A cooling duct crosses a sealed camera housing. Its middle length is too shallow for the fan, so each end needs a transition piece.

Measure depth from the flat plate that closes the duct's open side, and length from the end of the middle duct. That duct is 56 mm deep and 82 high inside, with 1.5 mm aluminium walls. At 116 mm along stands the housing's end wall, with an opening 87 mm deep and 82 high at the same floor level. Lamp boards begin at a depth of 109 mm.

It passes 12 l/s of outside air, with some dust and rain. Water must run out through the opening and none may enter the housing, so every edge has to be joined tight. We need 200 a year.

Height is the same at both ends; only depth grows, by 31 mm over 116. So I lean one wall at 15° and keep the other two parallel. The lower one then lies level with the duct's floor and with the opening, and water has no step to stand behind.

That makes a three-sided channel whose flanges deepen toward the end wall. It is laser-cut from 1.5 mm 5052, like the duct it meets, and folded with two 3 mm bends. The plate forms the fourth side. The leaning wall's ends are cut square to the sheet, as a laser cuts them, and the weld fills the small wedge.

The air moves at 2.6 m/s in the middle duct and only 1.7 m/s at the opening. The outside stays under 90 mm deep, clear of the lamp boards.

CAD program (OpenSCAD, mm):

```openscad
/*
Duct flare.

x runs along the duct from the housing's middle, y is depth, and z points up from the duct's mid-height.
The brief's lengths start at x = 82, and its depths at y = -40, the plate's face.
*/

$fn = 96;
eps = 0.001;

LENGTH = 400;
HEIGHT = 260;
DEPTH = 232;
SHEET = 2;
BEND_R = 3;
WELD_GAP = 0.1;
DUCT_Y0 = -40;
DUCT_Y1 = 16;
DUCT_H = 82;
// beyond the cameras the duct widens to the fan's size at both ends: from where, and its angle
FLARE_X = 82;
FLARE = 15;
DUCT_T = 1.5;
DUCT_L = LENGTH - 2 * (SHEET + WELD_GAP);
BULKHEAD_H = DUCT_H + 2 * DUCT_T;

// A rectangle that ends at x = 0 with two rounded corners.
module round_end(depth, height, radius) {
    hull() {
        translate([-depth, -height / 2])
            square([depth - radius, height]);
        for (side = [-1, 1])
            translate([-radius, side * (height / 2 - radius)])
                circle(radius);
    }
}

// The duct's section, from the outside of its web.
module channel(depth) {
    difference() {
        round_end(depth, BULKHEAD_H, BEND_R + DUCT_T);
        translate([-DUCT_T, 0])
            round_end(depth, DUCT_H, BEND_R);
    }
}

// The outside of the flared web: x runs along it, and y points out of the duct.
module flare_web() {
    translate([FLARE_X, DUCT_Y1 + DUCT_T / cos(FLARE), 0])
        rotate([0, 0, FLARE])
            children();
}

module flare() {
    length = (DUCT_L / 2 - FLARE_X - DUCT_T * sin(FLARE)) / cos(FLARE);
    difference() {
        intersection() {
            flare_web()
                rotate([90, 0, 90])
                    linear_extrude(height = DUCT_L, center = true)
                        channel(2 * DUCT_H);
            translate([FLARE_X, DUCT_Y0, -HEIGHT / 2])
                cube([DUCT_L / 2 - FLARE_X, DEPTH, HEIGHT]);
        }
        // the web's ends are square to the sheet
        flare_web()
            for (x = [-DUCT_T, length])
                translate([x, -DUCT_T - eps, -HEIGHT / 2])
                    cube([DUCT_T, DUCT_T + 2 * eps, HEIGHT]);
    }
}

flare();
```
